Two of these guide the pusher of a syringe pump along its rods, one per rod, so 3,000 are needed a year.

- Rod: hardened and ground, 5.97 mm.
- Seat: an 8.00 mm hole straight through the aluminium pusher, 20 mm thick. The part goes in from the front, where 1 mm may stand out.
- Behind the pusher there is room for 10 mm more, inside a recess of 8.6 mm.
- At one of the two, a sliding bar crosses the seat midway. Its slot, 8.2 mm wide, bears on the part's outside, which must be round and full there.
- The plunger's thrust acts above the rods and tilts the pusher with 2.8 N m per rod. Friction from this tilt loads the drive, so keep it low.
- Speeds run from almost nothing to 150 mm/min, for days, with grease applied only at assembly.

The tilt is carried as a pair of forces, and the further apart they act, the smaller they are. I use all the length there is: 20 mm in the pusher, a 10 mm tail behind it and a 1 mm flange in front.

The bore touches the rod only on two lands, 5 mm long and 26 mm apart at their middles. Each carries 2.8/0.026 = 108 N, about 4 MPa, which suits slow greased bronze. A bush that ended flush with the pusher would have lands 16 mm apart and carry 175 N. Between the lands the bore opens to 6.3 mm and holds the grease.

The part is turned from phosphor bronze, with seat and bore in one chucking. The seat is then ground to 8.02 mm for a light press fit and stays round where the bar's slot bears. The tail is 7.9 mm, so it passes the seat freely and clears the recess. The 10 mm flange stops the bush at its depth.

CAD program (build123d, mm):

```python
"""Guide bush. Origin: under its flange."""

from build123d import *

PUSHER_T = 20
LEAD_IN = 0.3
ROD_BORE = 6
BUSH_SEAT, BUSH_FLANGE_D, BUSH_FLANGE_T = 8, 10, 1
BUSH_D = BUSH_SEAT + 0.02  # r6, a light press
BUSH_TAIL = 10
BUSH_TAIL_D = 7.9
BUSH_LAND = 5
BUSH_GREASE_D = 6.3
BUSH_L = PUSHER_T + BUSH_TAIL


def turned(*outline):
    """A solid of revolution about z from (radius, z) corners."""
    with BuildPart() as body:
        with BuildSketch(Plane.XZ):
            Polygon(*outline, align=None)
        revolve(axis=Axis.Z)
    return body.part


def through(d, length):
    """The room of a through hole with a lead-in at each end."""
    r = d / 2
    return turned((0, 0), (r + LEAD_IN, 0), (r, -LEAD_IN), (r, LEAD_IN - length), (r + LEAD_IN, -length), (0, -length))


r, tail, flange, first, last = BUSH_D / 2, BUSH_TAIL_D / 2, BUSH_FLANGE_D / 2, BUSH_LAND - BUSH_L, BUSH_FLANGE_T - BUSH_LAND
with BuildPart() as bush:
    add(turned((0, -BUSH_L), (tail - 0.3, -BUSH_L), (tail, 0.3 - BUSH_L), (tail, -PUSHER_T), (r, 0.5 - PUSHER_T), (r, 0), (flange, 0), (flange, BUSH_FLANGE_T), (0, BUSH_FLANGE_T)))
    with Locations((0, 0, BUSH_FLANGE_T)):
        add(through(ROD_BORE, BUSH_L + BUSH_FLANGE_T), mode=Mode.SUBTRACT)
    add(turned((0, first), (ROD_BORE / 2, first), (BUSH_GREASE_D / 2, first + 1), (BUSH_GREASE_D / 2, last - 1), (ROD_BORE / 2, last), (0, last)), mode=Mode.SUBTRACT)

result = bush.part
```
